- Job: hold the outer ring of a crossed roller bearing in a robot joint's housing.
- Datum: the housing's front face; depths go inward.
- Housing: M68 x 0.5 internal thread, 2.5 mm deep, with a 0.3 mm chamfer at its mouth and 1 mm of relief behind it.
- Bearing: its outer ring is 66 mm in diameter, with its front face at a depth of 2.5 mm. The inner ring, 56.2 mm outside, turns and mustn't be touched.
- An output flange of 56.96 mm turns in the middle, down to a depth of 2 mm, at up to 32 rad/s. The gap round it should hold the grease back.
- The link that holds the housing lies flat on its face, so nothing may stand proud.
- Load: 350 N of pull and 139 N m of tilting, which is the peak torque of the next joint's drive.
- It must come out again for service.
- Indoors, dry; 36,000 a year.

A threaded ring clamps the bearing evenly and comes out for service. I turn it from 6061 tube and anodise it. It is 2.4 mm long, 0.1 mm less than the depth over the bearing. A ring that filled those 2.5 mm would leave nothing for tolerances: with 0.05 mm each on the ring and on the housing's depth, it could stand 0.1 mm proud and hold the link off. This one is flush at worst. The 0.1 mm costs no thread, since it lies within the chamfer at the housing's mouth.

The bore is 57.5 mm. That clears the inner ring and leaves 0.27 mm round the flange, a close gap that holds grease but not water. Six 3 mm holes through the ring take a pin socket, since a hexagon or a rim would stand proud.

Tilting loads one side of the thread most: 4 x 139 / 0.068 + 350 = 8.5 kN, if that peak ran all round. The chamfers on ring and housing leave 1.9 mm of thread engaged. Over π x 68 x 1.9 / 2 = 203 mm² it shears the thread at 42 MPa; 6061-T6 yields in shear at about 160. The rear edges are chamfered, the outer one to start the thread.

The model, in FreeCAD:

```python
"""Large retainer. Z = 0 is the output flange's outer face, 6 mm in front of the housing's; depths run toward -Z."""

import math
import FreeCAD as App
import Part
from FreeCAD import Vector

Z = Vector(0, 0, 1)


def circle_of(count, diameter, start=0):
    angles = [math.radians(start + 360 * k / count) for k in range(count)]
    return [Vector(diameter / 2 * math.cos(a), diameter / 2 * math.sin(a), 0) for a in angles]


nose = 6  # how far the output hub stands out of the housing
roller = (50, 66, 8)  # crossed roller bearing: bore, outside, width
retainer = (2.5, 57.5, 3)  # its threaded ring: the depth over the bearing that it lies in, bore, holes for the pin socket

roller_at = nose + retainer[0]
thread = roller[1] + 2

LEAD_IN = 0.3
RETAINER_SUNK = 0.1  # the retainer's front lies so far behind the housing's face, so that tolerances can't leave it proud


def turned(outside, inside, cuts=()):
    """A piece revolved from its outer and inner profile, and then drilled."""
    points = [Vector(r, 0, z) for r, z in outside + inside[::-1]]
    outline = Part.makePolygon(points + points[:1])
    piece = Part.Face(outline).revolve(Vector(0, 0, 0), Z, 360)
    return piece.cut(cuts) if cuts else piece


def retainer_profiles():
    front = nose + RETAINER_SUNK
    r, bore = thread / 2, retainer[1] / 2
    outside = [(r, -front), (r, -roller_at + LEAD_IN), (r - LEAD_IN, -roller_at)]
    inside = [(bore, -front), (bore, -roller_at + LEAD_IN), (bore + LEAD_IN, -roller_at)]
    return outside, inside


def retainer_cuts():
    """For a socket with six pins."""
    return [Part.makeCylinder(retainer[2] / 2, retainer[0] + 0.5, p - Z * nose, -Z)
            for p in circle_of(6, (thread + retainer[1]) / 2 - 0.2)]


result = turned(*retainer_profiles(), retainer_cuts())
Part.show(result)
```
